Design the foot for a 38 kg workshop sander that stands loose on a concrete floor.

- It sits under a flat, level steel plate, 3 mm thick with a 6.6 mm hole. The legs are cut for an underside 16 mm above the floor.
- An M6 x 20 pan-head screw holds it from below, with a 7 mm high lock nut on top of the plate. The head is 12 mm across and 4.6 mm high.
- The head must never touch the floor; keep it at least 2 mm clear.
- When a user pushes hard, two feet carry the whole machine, 187 N each.
- The machine must not slide under a sideways push of 100 N.
- Vibration from a motor at 2,850 rpm; sanding dust.
- 12,000 a year are needed.

A push of 100 N on a machine that weighs 373 N needs a friction of 0.27. Rubber gives this on concrete and also damps vibration. The foot is a plain round block, compression moulded, 34 mm across and 16 mm high.

The screw's length sets the thickness under its head. Plate and nut take 10 of its 20 mm, so a 7 mm web leaves 3 mm of thread to spare. Below the web a 15 mm well takes the 12 mm head, whose lowest point stays 4.4 mm above the floor.

The ring round the well stands on the floor from 8 to about 14 mm radius, some 415 mm². At 187 N that is 0.45 MPa, which rubber carries without much squash. The screw hole is 6.4 mm. The sides narrow by 1 mm toward the floor, and the rims are rounded.

CAD program (build123d, mm):

```python
"""Foot."""

from math import radians, sin, tan
from build123d import *

SIDES = (-1, 1)
FOOT_D = 34
FOOT_H = 16
FOOT_WEB = 7
FOOT_WELL, FOOT_HOLE = 15, 6.4  # for its screw


def closed(edges):
    """The face inside these edges, looking up."""
    face = Face(Wire(edges))
    return face if face.normal_at().Z > 0 else -face


def outline(*corners):
    """A polygon through corners (x, y), or (x, y, radius) where one is rounded."""
    points, runs = [Vector(c[:2]) for c in corners], []
    for i, (point, corner) in enumerate(zip(points, corners)):
        if len(corner) == 2:
            runs.append([point])
            continue
        a, b = ((points[(i + k) % len(points)] - point).normalized() for k in SIDES)
        half, r = radians(a.get_angle(b)) / 2, corner[2]
        runs.append([point + a * (r / tan(half)), point + (a + b).normalized() * (r / sin(half) - r), point + b * (r / tan(half))])
    edges = []
    for run, following in zip(runs, runs[1:] + runs[:1]):
        if len(run) == 3:
            edges.append(Edge.make_three_point_arc(*run))
        if (following[0] - run[-1]).length > 1e-6:
            edges.append(Edge.make_line(run[-1], following[0]))
    return closed(edges)


r, seat, well, hole = FOOT_D / 2, FOOT_H - FOOT_WEB, FOOT_WELL / 2, FOOT_HOLE / 2
with BuildPart() as foot:
    with BuildSketch(Plane.XZ):
        add(outline((well + 0.5, 0), (r - 1, 0, 2), (r, FOOT_H, 1), (hole, FOOT_H), (hole, seat), (well, seat)))
    revolve(axis=Axis.Z)

result = foot.part
```
